This part is the foot of a turbomolecular pump, 1,000 a year: it closes the vacuum from below, leads the gas and shelters the converter, which is 189 mm wide above its cover, 49 mm high and fitted from below. In millimetres, with heights from the floor, it carries on one axis the housing (188 across, at 114), a drag stator (152 across, down to 111, gas leaving at radius 58), the bearing tower (96, at 111), the motor can's foot (44, at 105) and, from below, the bearing carrier (40, its flange at 50); 100 in front of the axis lie a KF25 backing port, 74 to the left at 86, and a central KF16 purge port at 96, which feeds the space under the can. A yoke on three M4 screws clamps the flange at each port, on a circle of 48 for the KF25 and 38.1 for the KF16. The top also takes an M16 panel socket, 79 to the right and 75 in front of the axis, and, on two M4 screws at the right front, a stay for the cooling-water fittings. The pump may be 235 mm wide, stays indoors, and a seized rotor twists the housing on this part with 6 kN m.

The brief asks for one body that is vacuum wall, gas manifold and electronics bay. I mill it from wrought 6061-T6, which has no casting pores to leak, and every duct is a straight drilling. In plan it is a D of 105 mm radius, with a flat front for both ports. The bay is 50 mm high and leaves 10 mm side walls and 64 mm of metal above for the ducts. A ring channel, 10 mm deep between radii 51 and 76 mm, gathers the gas; a 22 mm hole leads it down into the 24 mm backing duct. The 8 mm purge drilling runs 4 mm under that channel. Holes for six 6 mm dowels at 89 mm radius share the torque at 6,000/(6 × 0.089) = 11.2 kN each. Over 12.5 mm of depth that averages 11,200/(6 × 12.5) = 150 MPa on the hole; the pressure is higher at its mouth, so a seizure test must confirm it.

The part in FreeCAD (millimetres):

```python
"""Base."""

import FreeCAD as App
import Part
from FreeCAD import Vector
from math import cos, radians, sin

BASE_R, FRONT, BASE_Z, BASE_EDGE = 105, 100, 114, 0.8
BAY_R, BAY_Z, REBATE_R, REBATE_Z = 95, 50, 102.5, 5
CHANNEL_R, CHANNEL_Z = (51, 76), 104  # gathers the pumped gas
OUTLET_AT, OUTLET_D, DUCT_D, DUCT_L, PURGE_D = (-62, -15), 22, 24, 88, 8
LEAD_R, LEAD_D, SCREW_Z = 31.5, 7, 89  # wire ways and the seat of the long screws
EYE_Z = 95  # M8 hole for a lifting eye at the back
SOCKET_AT, SOCKET_D, SOCKET_RIM = (79, -75), 22, 2
DOWEL_L = 20
DOWEL_UP = 7.5
DOWEL_SEAT = 5.98
TOWER_R = 48
TOWER_Z = 111
CAN_FOOT_R = 22
CAN_Z = 105
CARRIER_R = 20
GLAND = {1.5: (2.1, 1.3), 2: (2.7, 1.55), 2.5: (3.4, 1.9)}  # O-ring cord: width and depth of its room
FACE_SEALS = [(164, BASE_Z), (87, TOWER_Z)]  # O-ring bore, face
BACKING, PURGE = (-74, 86, 26.2, 48 / 2, 0), (0, 96, 17.2, 38.1 / 2, 90)  # x, z, recess, screw_r, opening
KF_RECESS = 2.5
PANEL_SCREWS = [(x, z) for x in (-100.5, 100.5) for z in (17, 41)]


def polar(r, angle):
    return r * cos(radians(angle)), r * sin(radians(angle))


def circle_of(r, count, start=0):
    return [polar(r, start + 360 * i / count) for i in range(count)]


HOUSING_SCREWS, TOWER_SCREWS, CAP_SCREWS = circle_of(88.5, 6), circle_of(39.5, 4, 45), circle_of(24, 3, 30)
DOWELS = circle_of(89, 6, 10)
STAY_SCREWS = [polar(BASE_R, angle) for angle in (-64, -57)]
LEDGE_R = (BAY_R + REBATE_R) / 2
COVER_SCREWS = circle_of(LEDGE_R, 6)[:4] + [(-LEDGE_R, -75), (LEDGE_R, -75)]
YOKE_SCREWS = [(px + x, pz + z) for px, pz, recess, screw_r, opening in (BACKING, PURGE)
               for x, z in circle_of(screw_r, 3, opening + 60)]


def upright(r, z0, z1, at=(0, 0)):
    """A cylinder along z, between two heights."""
    return Part.makeCylinder(r, z1 - z0, Vector(*at, z0))


def band(r0, r1, z0, z1):
    return upright(r1, z0, z1).cut(upright(r0, z0, z1))


def front(x, z, r, depth):
    """A cylinder that goes into the base from its front face."""
    return Part.makeCylinder(r, depth, Vector(x, -FRONT, z), Vector(0, 1, 0))


def d_shape(r, depth=FRONT):
    sides = Part.makePolygon([Vector(-r, 0, 0), Vector(-r, -depth, 0), Vector(r, -depth, 0), Vector(r, 0, 0)])
    back = Part.Arc(Vector(r, 0, 0), Vector(0, r, 0), Vector(-r, 0, 0)).toShape()
    return Part.Face(Part.Wire(sides.Edges + [back]))


base = d_shape(BASE_R).extrude(Vector(0, 0, BASE_Z))
base = base.makeChamfer(BASE_EDGE, [e for e in base.Edges if abs(e.CenterOfMass.z - BASE_Z) < 1e-4])
base = base.cut(d_shape(BAY_R).extrude(Vector(0, 0, BAY_Z)))
base = base.cut(d_shape(REBATE_R).extrude(Vector(0, 0, REBATE_Z)))

cuts = [
    Part.makeCone(CARRIER_R + 0.8, CARRIER_R, 0.8, Vector(0, 0, BAY_Z)),
    upright(CARRIER_R, BAY_Z, BASE_Z),
    upright(CAN_FOOT_R, CAN_Z, BASE_Z),
    Part.makeCone(CAN_FOOT_R, CAN_FOOT_R + 0.8, 0.8, Vector(0, 0, TOWER_Z - 0.8)),
    upright(TOWER_R, TOWER_Z, BASE_Z),
    band(*CHANNEL_R, CHANNEL_Z, BASE_Z),
]
width, depth = GLAND[2.5]
for bore, z in FACE_SEALS:
    cuts.append(band((bore + 2.5 - width) / 2, (bore + 2.5 + width) / 2, z - depth, z))
cuts.append(upright(OUTLET_D / 2, BACKING[1] - DUCT_D / 2 + 1, BASE_Z, OUTLET_AT))
for x in (-LEAD_R, LEAD_R):
    cuts.append(upright(LEAD_D / 2, 0, BASE_Z, (x, 0)))
cuts.append(upright(SOCKET_D / 2, BASE_Z - SOCKET_RIM, BASE_Z, SOCKET_AT))
cuts.append(upright(8, BASE_Z - 16, BASE_Z, SOCKET_AT))
cuts.append(upright(14.5 / 2, 0, BASE_Z, SOCKET_AT))
for (x, z, recess, screw_r, opening), d, length in ((BACKING, DUCT_D, DUCT_L), (PURGE, PURGE_D, FRONT)):
    cuts.append(front(x, z, d / 2, length))
    cuts.append(front(x, z, recess / 2, KF_RECESS))
for x, z in YOKE_SCREWS:
    cuts.append(front(x, z, 2, 12))
for x, z in PANEL_SCREWS:
    cuts.append(front(x, z, 1.5, 8))
for at in STAY_SCREWS:
    cuts.append(upright(2, BASE_Z - 8, BASE_Z, at))
for at in DOWELS:
    seat_z = BASE_Z - (DOWEL_L - DOWEL_UP)
    cuts.append(upright(DOWEL_SEAT / 2, seat_z, BASE_Z, at))
    cuts.append(upright(2.9, seat_z - 1, BASE_Z, at))
cuts.append(Part.makeCylinder(4, 16, Vector(0, BASE_R, EYE_Z), Vector(0, -1, 0)))
for places, d, head in ((HOUSING_SCREWS, 5.5, 10), (TOWER_SCREWS, 4.5, 8)):
    for at in places:
        cuts.append(upright(d / 2, 0, BASE_Z, at))
        cuts.append(upright(head / 2, 0, SCREW_Z, at))
for places, z in ((CAP_SCREWS, BAY_Z), (COVER_SCREWS, REBATE_Z)):
    for at in places:
        cuts.append(upright(1.5, z, z + 8, at))

for tool in cuts:
    base = base.cut(tool)

result = base.removeSplitter()
Part.show(result)
```
